- Last piece of a robot arm: joins the wrist to any standard tool, and houses a small board, two push buttons and the tool's connector.
- Datum: the shoulder that meets the wrist's flange.
- Wrist flange: 68 mm across; socket 54 mm in bore, 7.7 mm deep, with a 1.4 mm chamfer at its mouth for a 54x1 O-ring; six M4 cone-point screws 3.8 mm in, under a rubber band; 3 mm dowel at 24 mm radius, midway between two screws, standing out 3 mm.
- Tool face: ISO 9409-1-50-4-M6, at most 30 mm from the shoulder.
- Board: 41.4 mm across, three M2 screws at 17.9 mm radius; it goes in from the wrist side.
- Buttons: M12x0.75, 15 mm bezel, 10.5 mm deep. Connector: M8x0.5, 11 mm face. All sit on the side.
- Load: 3 kg, and 28 N m at the motor's peak.
- IP54.
- 400 a year.

Nearly every fit here is round and on one axis: spigot, 63 mm pilot and 31.5 mm recess. Turning from 6061-T6 bar gives all of them; only the side holes need milling.

The tool face lies 27 mm from the shoulder. Four M6 threads, 8.5 mm long, sit on the 50 mm circle. At 28 N m each screw of the pulling pair takes 28 / (2 × 0.0354) = 400 N.

Behind the face a 42 mm room holds the board against a ledge 16.4 mm in. A floor 1.8 mm thick closes it toward the tool. The wall round the room is 10.8 mm thick at the flats for the buttons, enough for their threaded bodies. The two button holes lie 36° to either side of a tool thread, so they miss it.

The spigot's six dimples lie 3.6 mm from the shoulder, 0.2 mm nearer than the screws, which pull the faces tight. That squeezes the O-ring between the spigot's root and the socket's chamfer, so the spigot needs no groove.

CAD program (CadQuery, mm):

```python
"""Tool end."""

import math
import cadquery as cq


def tan(degrees):
    return math.tan(math.radians(degrees))


FLANGE_REACH = 105  # J5 to the tool flange
WRIST_R, WRIST_BRANCH_Z, WRIST_LOCKS = 34, 69, 6
LEAD_IN = 0.5
SLIP = 0.02  # play on the radius of a pilot, taken off the shaft
PITCHES = {2: 0.4, 2.5: 0.45, 3: 0.5, 4: 0.7, 5: 0.8, 6: 1, 8: 1.25}
POINT = 140  # carbide drills
GAP = 9  # from a housing's face to the shoulder of what it drives
SPIGOT_IN = 7
SPIGOT_WALL = 6
SPIGOT_L = 7.5
LOCK_Z = 3.8
DIMPLE_D, DIMPLE_PILOT, DRAW = 4.2, (1.6, 2), 0.2  # each dimple lies by DRAW nearer the shoulder than its screw, whose cone so draws the faces together
DOWEL_D = 3
DOWEL_OUT = 3
DOWEL_MOUTH = 3.6
TOOL_END_L = FLANGE_REACH - WRIST_BRANCH_Z - GAP
TOOL_BODY_L, ISO_R, ISO_CIRCLE, ISO_M, ISO_THREAD = 21, 31.5, 25, 6, 8.5
ISO_RECESS, ISO_RECESS_L, ISO_DOWEL, ISO_DOWEL_L = 15.75, 6.2, 6, 6.5
TOOL_LEDGE, TOOL_LEDGE_R, TOOL_FLOOR = 16.4, 15, 19
TOOL_BOARD_CIRCLE, TOOL_BOARD_SCREWS, TOOL_BOARD_M, TOOL_BOARD_THREAD = 17.9, (90, 215, 315), 2, 4
BUTTONS = (-9, -81)
BUTTON_Z = 10
BUTTON_M = 12
BEZEL_D = 15
BUTTON_SEAT = 31.8
PORT_AT = 180
PORT_Z = 13
PORT_M = 8
PORT_FACE = 11
SPIGOT_R = WRIST_R - SPIGOT_IN
HOLLOW_R = SPIGOT_R - SPIGOT_WALL


def spaced(count, start=0):
    return [start + 360 * k / count for k in range(count)]


def circle_of(r, angles, z=0, flip=False):
    """Places on a circle, each with its x outward and its z up, or down if flipped."""
    return [cq.Location((0, 0, 0), (0, 0, 1), a) * cq.Location((r, 0, z), (1, 0, 0), 180 * flip) for a in angles]


def radial(r, angles, z=0):
    """Places round a cylinder, each with its z outward."""
    return [cq.Location((0, 0, 0), (0, 0, 1), a) * cq.Location((r, 0, z), (0, 1, 0), 90) for a in angles]


def placed(tool, places):
    """Copies of a tool, one at each place."""
    return cq.Workplane("XY").newObject([tool.val().moved(place) for place in places])


def broken(points):
    """An outline of (r, z) corners; a third number chamfers that corner."""
    out = []
    for before, here, after in zip(points[-1:] + points[:-1], points, points[1:] + points[:1]):
        if len(here) == 2:
            out.append(here)
            continue
        for other in (before, after):
            share = here[2] / math.dist(here[:2], other[:2])
            out.append((here[0] + (other[0] - here[0]) * share, here[1] + (other[1] - here[1]) * share))
    return out


def turned(points):
    return cq.Workplane("XZ").polyline(broken(points)).close().revolve(360, (0, 0, 0), (0, 1, 0))


def tap_drill(m):
    return round(m - PITCHES[m], 2)


def drill_depth(m, thread):
    """A blind hole is drilled past its thread."""
    return round(thread + 3.2 * PITCHES[m], 1)


def drilled(d, depth):
    return turned([(0, 0), (d / 2, 0), (d / 2, -depth), (0, -depth - d / 2 / tan(POINT / 2))])


def tapped(m, thread):
    """A blind tapped hole, down from z = 0."""
    core, deep = tap_drill(m) / 2, drill_depth(m, thread)
    return turned([(0, 0), (m / 2, 0), (m / 2, -thread), (core, -thread), (core, -deep), (0, -deep - core / tan(POINT / 2))])


def countersink(d):
    return turned([(0, 0), (d / 2, 0), (0, -d / 2)])


def tool_end_outline():
    """The half section: spigot, outside, flange face and room."""
    return [
        (HOLLOW_R, -SPIGOT_L), (SPIGOT_R - SLIP, -SPIGOT_L, LEAD_IN), (SPIGOT_R - SLIP, 0),
        (WRIST_R, 0, 0.3), (WRIST_R, TOOL_BODY_L, 1.2), (ISO_R - SLIP, TOOL_BODY_L), (ISO_R - SLIP, TOOL_END_L, LEAD_IN),
        (ISO_RECESS, TOOL_END_L, LEAD_IN), (ISO_RECESS, TOOL_END_L - ISO_RECESS_L), (0, TOOL_END_L - ISO_RECESS_L),
        (0, TOOL_FLOOR), (TOOL_LEDGE_R, TOOL_FLOOR), (TOOL_LEDGE_R, TOOL_LEDGE), (HOLLOW_R, TOOL_LEDGE),
    ]


DIMPLES = radial(SPIGOT_R - SLIP, spaced(WRIST_LOCKS, 180 / WRIST_LOCKS), DRAW - LOCK_Z)
BUTTON_SEATS = radial(BUTTON_SEAT, [-a for a in BUTTONS], BUTTON_Z)
PORT_SEATS = radial(BUTTON_SEAT, [PORT_AT], PORT_Z)


def make_tool_end():
    dowel = circle_of(SPIGOT_R - SPIGOT_WALL / 2, [180], -SPIGOT_L, flip=True)
    iso_screws = circle_of(ISO_CIRCLE, spaced(4, 45), TOOL_END_L)
    iso_dowel = circle_of(ISO_CIRCLE, [180], TOOL_END_L)
    board_screws = circle_of(TOOL_BOARD_CIRCLE, [-a for a in TOOL_BOARD_SCREWS], TOOL_LEDGE, flip=True)
    part = (
        turned(tool_end_outline())
        .cut(placed(countersink(DIMPLE_D), DIMPLES))
        .cut(placed(drilled(*DIMPLE_PILOT), DIMPLES))
        .cut(placed(countersink(DOWEL_MOUTH), dowel))
        .cut(placed(drilled(DOWEL_D + 2 * SLIP, DOWEL_OUT + 2), dowel))
        .cut(placed(tapped(ISO_M, ISO_THREAD), iso_screws))
        .cut(placed(drilled(ISO_DOWEL, ISO_DOWEL_L), iso_dowel))
        .cut(placed(tapped(TOOL_BOARD_M, TOOL_BOARD_THREAD), board_screws))
    )
    for seats, m, face in ((BUTTON_SEATS, BUTTON_M, BEZEL_D + 1), (PORT_SEATS, PORT_M, PORT_FACE + 1)):
        part = part.cut(placed(cq.Workplane("XY").circle(face / 2).extrude(5), seats))
        part = part.cut(placed(cq.Workplane("XY").circle(m / 2).extrude(-14), seats))
    return part


result = make_tool_end()
```
